This lining seals a butterfly valve's disc, its shafts and both pipe flanges, so that water at 16 bar and -10 to 130 °C never reaches the iron body. From the valve's centre, with y along the pipe and z along the shafts, the body offers a bore of radius 44, side faces at y = ±18 out to radius 56.5, and two grooves at 10 to 14 mm either side of the middle, out to radius 46.5; the flanges close to y = ±23, without other gaskets. The disc is a sphere of radius 40 at its rim and at both hub ends, turns a quarter turn about z, and hangs on shafts of 13.92 mm; yearly need 20,000.

EPDM bears hot water and glycol, and transfer moulding forms the whole U-section in one piece. Slides shape the back and the shaft holes.

The seat has a radius of 39.5, so the disc's rim squeezes it by 0.5 mm. It is 10 mm wide and the bore opens from there toward both faces, which frees the disc soon after it starts to turn. Round each shaft hole lies a concave spherical pad of radius 39.55, on which the hub ends seal at any angle. The holes are 13 mm and grip the shafts by 0.46 mm all round.

A rounded bead on each face stands 1.2 mm beyond the flange plane and acts as the gasket. Two ribs on the back fill the body's grooves, so that neither flow nor the turning disc drags the liner along the pipe.

The part in FreeCAD (millimetres):

```python
"""Liner."""

import FreeCAD as App
import Part
from FreeCAD import Vector

FACE_TO_FACE = 46  # EN 558 series 20
RING_EDGE = 0.6
BORE_R = 44
TONGUE_Y = 18
GROOVE_R, GROOVE_Y, GROOVE_W = 46.5, 10, 4  # two grooves in the bore hold the liner
LINER_R, BEAD_R, BEAD_PROUD, MOUTH_R, SEAT_R, SEAT_Y, POLE_PAD_R = 56.5, 49, 1.2, 40.5, 39.5, 5, 12.5
LINER_HOLE = 13
HALF = FACE_TO_FACE / 2


def liner_bed(y, extra=0):
    """(r, y) of the grooved tongue that the liner wraps, out to y on both sides; the liner's back is larger by `extra`."""
    back = BORE_R + extra
    side = [(back, GROOVE_Y), (GROOVE_R, GROOVE_Y), (GROOVE_R, GROOVE_Y + GROOVE_W), (back, GROOVE_Y + GROOVE_W), (back, TONGUE_Y - RING_EDGE), (back + RING_EDGE, TONGUE_Y), (LINER_R, TONGUE_Y), (LINER_R, y)]
    return [(r, -y) for r, y in side[::-1]] + side


# spherical seats on which the disc's hubs seal
pad = Part.makeCone(POLE_PAD_R - 2, POLE_PAD_R + 5, BORE_R - 2 - 35, Vector(0, 0, 35))
pad = pad.fuse(pad.mirror(Vector(0, 0, 0), Vector(0, 0, 1)))
pad = pad.cut(Part.makeSphere(SEAT_R + 0.05, Vector(0, 0, 0), Vector(0, 1, 0)))
pad = pad.common(Part.makeCylinder(BORE_R - 1, FACE_TO_FACE, Vector(0, -HALF, 0), Vector(0, 1, 0)))

bed = Part.makePolygon([Vector(r, y, 0) for r, y in liner_bed(HALF - 1, 0.2)]).Edges
lips = []
for s in (1, -1):
    bead = Part.Arc(
        Vector(LINER_R, s * (HALF - 1), 0),
        Vector((LINER_R + BEAD_R) / 2, s * (HALF + BEAD_PROUD), 0),
        Vector(BEAD_R, s * (HALF - 0.5), 0),
    ).toShape()
    mouth = Part.makePolygon([
        Vector(BEAD_R, s * (HALF - 0.5), 0),
        Vector(MOUTH_R + 0.6, s * HALF, 0),
        Vector(MOUTH_R, s * (HALF - 0.6), 0),
        Vector(SEAT_R + 0.4, s * (SEAT_Y + 1.5), 0),
        Vector(SEAT_R, s * SEAT_Y, 0),
    ]).Edges
    lips.append([bead] + mouth)
seat = Part.makeLine(Vector(SEAT_R, SEAT_Y, 0), Vector(SEAT_R, -SEAT_Y, 0))
profile = Part.Face(Part.Wire(bed + lips[0] + [seat] + lips[1][::-1]))

liner = profile.revolve(Vector(0, 0, 0), Vector(0, 1, 0), 360)
liner = liner.fuse(pad)
liner = liner.cut(Part.makeCylinder(LINER_HOLE / 2, 2 * BORE_R + 2, Vector(0, 0, -BORE_R - 1)))

result = liner.removeSplitter()
Part.show(result)
```
